We need the one shaft that joins the arms of a crane limit switch to its detent and cams. Measure from the neck's face on which it rests, up positive. That face lies in a recess 12.5 wide, round an 8.4 hole.

- Bush, 8 bore, from -3 to -15. Above it, an 8 x 1.5 O-ring at -2, in a room 10.6 wide, that the shaft is pushed through from above.
- Below the bush: a 1 mm thrust washer and an E-clip to DIN 6799, size 6, with 0.3 end play.
- Hub: a 6 mm square hole, 5 long, starting at 1.2. An M4 x 8 screw and a 1 mm washer hold it from the top and must clamp on the shaft's end.
- Star wheel and two cams: 5 mm square holes from -17.5 down to a shut end at -45.4. The wheel is recessed 8.4 wide for its top 1.2.

All the square holes have 0.5 radii in their corners and the corner at 45° cut off. The contacts allow 2° of lost turn in total, to either side of the middle of the play. Load: 0.75 N m, with 19 N sideways at 18.6. The top end sees rain. 12,000 a year.

Rain reaches the top and a bronze bush runs on the middle, so the shaft is stainless 303, turned from bar and passivated. The two squares are milled.

A collar 11.5 mm across and 1.2 mm thick rests on the neck and carries the hub. The journal is 7.95 mm, for 0.05 mm of play. Everything below it is 7.2 mm or less, so the clip groove passes the O-ring without touching it. A 20° cone then opens the ring.

The squares are 0.06 mm under their holes. That costs 0.7° in the hub and 0.8° in the cams to either side of the middle, 1.5° together. Each has its 45° corner cut off to match. In the 5 mm square, 0.75 N m gives about 750/(0.208 × 4.94³) = 30 MPa. The washer must seat on steel, or the screw creeps loose on plastic. The upper square is therefore 5.1 mm long, 0.1 mm longer than the hub's hole: at 5 mm, a hub moulded 0.05 mm over size would take the clamp instead. This leaves the hub about 0.1 mm of play under the washer. The thread is 8.5 mm deep for the 7 mm that enters.

The part in CadQuery (millimetres):

```python
"""Shaft. Z = 0 is its lower end, 45 below the neck's face on which it rests; up is positive."""

import math
import cadquery as cq

FOOT_H = 1.7
BASE_H = 29.4
COVER_H = 23
NECK_H = 3.7
COLLAR_H = 4.5
TURNING_GAP = 0.5  # between neck and hub
THIN_WALL = 2
LEAD_IN = 0.3
BORE = 8
BUSH_L = 12
RING_ROOM = 2
RING_LIP = 1
RING_PASS_D, RING_LEAD_ANGLE = 7.2, 20  # the clip's groove passes the ring without touching it, then a cone opens the ring
JOURNAL_D = BORE - 0.05
SHOULDER_D, SHOULDER_T = 11.5, 1.2  # the shaft's collar
THRUST_T = 1
END_PLAY = 0.3
CLIP_GROOVE_D = 6
CLIP_GROOVE_W = 0.75
CLIP_LAND = 1.2
HUB_SQUARE, HUB_SQUARE_L, HUB_SQUARE_D = 6, 5, 7.8  # across flats, length of the hub's hole, across corners
CAM_SQUARE = 5
CAM_SQUARE_D = 6.5
SQUARE_PLAY = 0.06  # off the shaft: 0.7 degrees each way in the hub and 0.8 in the cams
MASTER_ANGLE = 45  # this corner of both squares is cut off, so that hub and cams go on one way only
STACK_PLAY = 0.4  # along the shaft, over the star wheel and under the shaft's end
SHAFT_TAP, SHAFT_TAP_L, SHAFT_DRILL, SHAFT_DRILL_L, SHAFT_NOSE = 4, 8.5, 3.3, 11, 0.8  # M4; lead-in for the cams
HUB_SEAT = 3.8
HUB_PLAY = 0.1  # the upper square is so much longer than the hub's hole, so that the washer seats on steel
CASE_DROP = 8  # from the cover's top down to the detent's case
LID_T = 2
DECK_PITCH = 10
DECK_FLOOR = 1.8
CAM_FLOOR = 2
SPLIT_Z = FOOT_H + BASE_H
NECK_Z = SPLIT_Z + COVER_H
COLLAR_TOP = NECK_H + COLLAR_H
HUB_Z = NECK_Z + COLLAR_TOP + TURNING_GAP
HUB_SINK = HUB_SQUARE_L - HUB_SEAT
SEAT_Z = HUB_Z - HUB_SINK
THRUST_Z = SEAT_Z - SHOULDER_T
RING_Z = THRUST_Z - RING_LIP - RING_ROOM / 2
BUSH_Z = RING_Z - RING_ROOM / 2 - BUSH_L
CLIP_TOP = BUSH_Z - END_PLAY - THRUST_T
SQUARE_TOP = CLIP_TOP - CLIP_GROOVE_W - CLIP_LAND
RING_LEAD = (JOURNAL_D - RING_PASS_D) / 2 / math.tan(math.radians(RING_LEAD_ANGLE))
ROOM_H = DECK_PITCH - DECK_FLOOR
CASE_Z, CASE_H = NECK_Z - CASE_DROP, THIN_WALL + ROOM_H
DECK_Z = [CASE_Z - CASE_H - LID_T - k * DECK_PITCH for k in range(2)]
CONTACT_Z = [z - DECK_FLOOR - ROOM_H / 2 for z in DECK_Z]
SHAFT_Z = CONTACT_Z[1] - DECK_PITCH / 2 + CAM_FLOOR + STACK_PLAY
SHAFT_L = SEAT_Z + HUB_SQUARE_L + HUB_PLAY - SHAFT_Z


def polar(radius, degrees):
    return radius * math.cos(math.radians(degrees)), radius * math.sin(math.radians(degrees))


def master_square(flats):
    """The corners of a square, clockwise, with the one at MASTER_ANGLE cut off like an octagon's."""
    corners = [polar(flats / 2 / math.cos(math.radians(22.5)), MASTER_ANGLE + turn) for turn in (22.5, -22.5)]
    return corners + [polar(flats / math.sqrt(2), MASTER_ANGLE - turn) for turn in (90, 180, 270)]


square_top, clip_top, thrust, seat = (z - SHAFT_Z for z in (SQUARE_TOP, CLIP_TOP, THRUST_Z, SEAT_Z))
nose = SHAFT_NOSE + LEAD_IN
profile = [
    (0, 0),
    (CAM_SQUARE_D / 2 - nose, 0),
    (CAM_SQUARE_D / 2, nose),
    (CAM_SQUARE_D / 2, square_top),
    (RING_PASS_D / 2 - LEAD_IN, square_top),
    (RING_PASS_D / 2, square_top + LEAD_IN),
    (RING_PASS_D / 2, clip_top - CLIP_GROOVE_W),
    (CLIP_GROOVE_D / 2, clip_top - CLIP_GROOVE_W),
    (CLIP_GROOVE_D / 2, clip_top),
    # Lead-in for the O-ring
    (RING_PASS_D / 2, clip_top),
    (JOURNAL_D / 2, clip_top + RING_LEAD),
    (JOURNAL_D / 2, thrust),
    (SHOULDER_D / 2, thrust),
    (SHOULDER_D / 2, seat),
    (HUB_SQUARE_D / 2, seat),
    (HUB_SQUARE_D / 2, SHAFT_L - LEAD_IN),
    (HUB_SQUARE_D / 2 - LEAD_IN, SHAFT_L),
    (0, SHAFT_L),
]
shaft = cq.Workplane("XZ").polyline(profile).close().revolve(360, (0, 0, 0), (0, 1, 0))

for flats, start, length in ((CAM_SQUARE, 0, square_top), (HUB_SQUARE, seat, HUB_SQUARE_L + HUB_PLAY)):
    shaft = shaft.cut(
        cq.Workplane("XY", origin=(0, 0, start))
        .circle(SHOULDER_D / 2)
        .polyline(master_square(flats - SQUARE_PLAY))
        .close()
        .extrude(length)
    )

shaft = shaft.faces(">Z").workplane(origin=(0, 0, SHAFT_L)).cboreHole(SHAFT_DRILL, SHAFT_TAP, SHAFT_TAP_L, SHAFT_DRILL_L)

result = shaft
```
